In a small sealed pump for pesticide, the impeller spins on a fixed 4 mm steel spindle and is pulled round by magnets through a closed can. Heights are from the can's flange toward the inlet. A magnet ring, 22 outside, 12 inside and 13 long, must be fixed to it between -18 and -5; the can is 24 mm inside at its mouth. A ceramic thrust washer, 8 mm across and 1 thick, lies against a spider at 2.3; the impeller's end is drawn at 1 and can rise to 1.3. The spider's legs reach 6 mm from the axis, between 4 and the volute's roof, and the can's boss round the spindle ends at -18.3. The volute is 42 mm inside and its roof is at 9.5; liquid enters through a bore of about 9 mm. At 12,000 rpm the wheel should give 8 L/min at 2 bar or more. The coupling slips at 0.3 N m. Fine grit gets through the strainer. 80,000 are needed a year.

Because the wheel runs wet with pesticide, I mould it in PPS-GF40: it hardly swells, so it keeps its hold on its bearing. That is a bush of carbon graphite, 4.1 inside, 8 outside and 19 long, which is glued into the hub and runs on the 4 mm spindle and the washer. The hole for it is moulded narrow and tapered, then drilled straight through 19 mm of hub at 8.05, since a straight bush would sit askew in a taper.

The magnet slides over the hub from below, against a shoulder at -5, and is glued. Above it sits a disc 24 mm across, as wide as the can's mouth, with six backswept vanes that reach out past it, to about 1.5 mm from the volute. They begin at 0.6, level with the disc's underside, so that their free ends are deep and little liquid gets behind them. They end at 8.8, or 0.7 below the roof; when the thrust lifts the wheel onto its washer, 0.4 is left. There is no front shroud, so the vanes draw straight out of the mould and grit can pass.

The vanes reach a radius of 19.5 mm. At 1,257 rad/s their tips run at 24.5 m/s, and half the density times that squared is 3 bar. With a whole disc behind the vanes I would expect about 2.5 bar after losses. Here some liquid slips round behind them; there is 0.5 bar to spare for that, and the pressure is to be tested.

With a whole disc, 40 mm across, a plastic wheel would burn its upper end. Behind the disc the liquid turns at about half the wheel's speed, so its pressure falls less toward the middle than it does among the vanes, and it would push the wheel against the washer with about 130 N. At a friction of 0.1 that makes 50 W on a face 8 mm across, which no plastic bears. Cut away between the vanes down to 24 mm across, the disc leaves about 20 N, and so about 8 W. That is still too much for the plastic, but wet carbon graphite bears it, so the bush's end takes the thrust.

The part in CadQuery (millimetres):

```python
"""Impeller."""

from math import cos, radians, tan

import cadquery as cq


def tangent(angle):
    return tan(radians(angle))


def outline(corners, inset=0, z=0):
    """A closed wire through counter-clockwise corners (x, y) or (x, y, radius), moved in by inset."""
    spots = [cq.Vector(c[0], c[1]) for c in corners]
    points = []
    for k, corner in enumerate(corners):
        a = (spots[k] - spots[k - 1]).normalized()
        b = (spots[(k + 1) % len(spots)] - spots[k]).normalized()
        convex = 1 if a.cross(b).z > 0 else -1
        half = a.getAngle(b) / 2
        toward_centre = (b - a).normalized()
        tip = spots[k] + toward_centre * (convex * inset / cos(half))
        if len(corner) > 2:
            radius = corner[2] - convex * inset
            reach = radius * tan(half)
            middle = tip + toward_centre * (radius / cos(half) - radius)
            points.append([tip - a * reach, middle, tip + b * reach])
        else:
            points.append([tip])

    # The first corner is a sharp one
    sketch = cq.Workplane("XY", origin=(0, 0, z)).moveTo(points[0][0].x, points[0][0].y)
    for start, *arc in points[1:]:
        sketch = sketch.lineTo(start.x, start.y)
        if arc:
            middle, end = arc
            sketch = sketch.threePointArc((middle.x, middle.y), (end.x, end.y))
    return sketch.close().val()


VOLUTE_H = 9.5
SPINDLE_D = 4
IMPELLER_MAGNET = (22, 12, 13)
MAGNET_Z = -18
IMPELLER_DISC = 3
IMPELLER_EYE = 1
IMPELLER_BUSH = (8, SPINDLE_D + 0.1, 19)  # carbon graphite, glued in; it runs on the spindle and the washer

r = IMPELLER_MAGNET[1] / 2
# The disc is no wider than the can's mouth, to keep the thrust low
impeller = (
    cq.Workplane("XZ")
    .polyline([
        (3.8, IMPELLER_EYE),
        (4.4, IMPELLER_EYE),
        (4.6, IMPELLER_DISC),
        (11.9, IMPELLER_DISC),
        (12, 0.6),
        (r + 1.1, 0.6),
        (r + 1, MAGNET_Z + IMPELLER_MAGNET[2]),
        (r - 0.02, MAGNET_Z + IMPELLER_MAGNET[2]),
        (r - 0.18, MAGNET_Z),
        (3.5, MAGNET_Z),
    ])
    .close()
    .revolve(360, (0, 0), (0, 1))
)

# backswept vanes, from the level of the disc's underside
VANE = [(6.6, 0), (14, -2, 12), (18.4, -6.4), (19, -4.6), (14.6, -0.3, 13), (6.6, 1.8)]
z0, z1 = 0.6, VOLUTE_H - 0.7
vane = cq.Workplane(
    obj=cq.Solid.makeLoft([outline(VANE, 0, z0), outline(VANE, (z1 - z0) * tangent(1), z1)], True)
)
for k in range(6):
    impeller = impeller.union(vane.rotate((0, 0, 0), (0, 0, 1), 60 * k))

bore = cq.Workplane("XY", origin=(0, 0, IMPELLER_EYE + 1)).circle((IMPELLER_BUSH[0] + 0.05) / 2).extrude(-23)
impeller = impeller.cut(bore)

result = impeller
```
